We need the element that turns motor current into movement in an overload release. Heights are from the top edge of the bracket that holds its root; sideways distances are from the middle of its width.

- The bracket offers a flat face 2.8 mm high and 6 mm wide. An insulating plate lies under it.
- A glass sleeve with a heating coil surrounds the element from 0.8 to 11.9 mm. The coil's upper end joins it at 12.8 mm, and the current of up to 4 A flows down through it.
- It passes an insulating deck from 15.6 to 17.1 mm high. The slot there runs from 0.2 to 2.8 mm to one side.
- A small steel disc sits on its edge at 19.1 mm, 0.5 mm to that side.
- Unloaded, the disc must move 1.73 mm at a rise of 137 K, away from the side on which the bracket lies. It should yield little to a push of up to 1.9 N (estimate).
- Cabinets reach 50 °C.
- Three per breaker; 500,000 breakers a year.

Movement of 1.73 mm at 137 K, over a free length of 19.1 mm, sets the thickness. A common high-expansion bimetal gives 20.8e-6 x 19.1² x 137 / 0.6 = 1.73 mm, so the strip is 0.6 mm thick. It is blanked along the rolling direction, and its high-expansion layer faces the bracket. The head makes the strip handed, so a blank with its layers swapped would bend the wrong way.

Width does not change the bend but adds stiffness. At 6 mm the strip holds about 135,000 x 6 x 0.6³ / (4 x 19.1³) = 6 N/mm, so a push of 1.9 N costs some 0.3 mm.

The full width runs up to 13.7 mm above the root, past the place where the coil is welded on. From there the strip narrows to a head 2 mm wide, set to one side, which passes the deck's slot with 0.3 mm at each edge. The slot can then stay small, and the head's straight inner edge takes the disc. The head ends 1.2 mm above the disc's centre.

The foot reaches 2.6 mm down the bracket for welding and stops 0.2 mm above the plate. Corners are rounded by 0.3 mm.

The model, in OpenSCAD:

```openscad
// Bimetal. The bracket's top edge is at z = 22.4, the middle of the strip's width at y = -21.5.
// The bracket and the high-expansion layer are on the +x side; the head is set towards -y.

$fn = 96;

deck_z = [38, 39.5];
contact_z = 17.2;
contact_t = 1;
plate_z = [contact_z + contact_t, 19.6];
bimetal_y = -21.5;
bimetal_w = 6;
bimetal_t = 0.6;
bimetal_r = 0.3;
head_y = [-24, -22];
sleeve_z = [23.2, 34.3];
slide_z = [40.9, 42.1];

function span(size, middle = 0) = [middle - size / 2, middle + size / 2];

bimetal_edges = span(bimetal_w, bimetal_y);
head_z = [deck_z[0] - 0.2, slide_z[1] + 0.6];
bimetal_outline = [
    [bimetal_edges[0], plate_z[1] + 0.2],
    [bimetal_edges[0], sleeve_z[1] + 1.8],
    [head_y[0], head_z[0]],
    [head_y[0], head_z[1]],
    [head_y[1], head_z[1]],
    [head_y[1], head_z[0]],
    [bimetal_edges[1], sleeve_z[1] + 1.8],
    [bimetal_edges[1], plate_z[1] + 0.2]
];

// Rounds the inner and the outer corners of a profile.
module rounded(r) {
    offset(r = r) offset(delta = -r)
        offset(r = -r) offset(delta = r)
            children();
}

module bimetal() {
    rotate([90, 0, 90])
        linear_extrude(height = bimetal_t, center = true)
            rounded(bimetal_r)
                polygon(bimetal_outline);
}

bimetal();
```
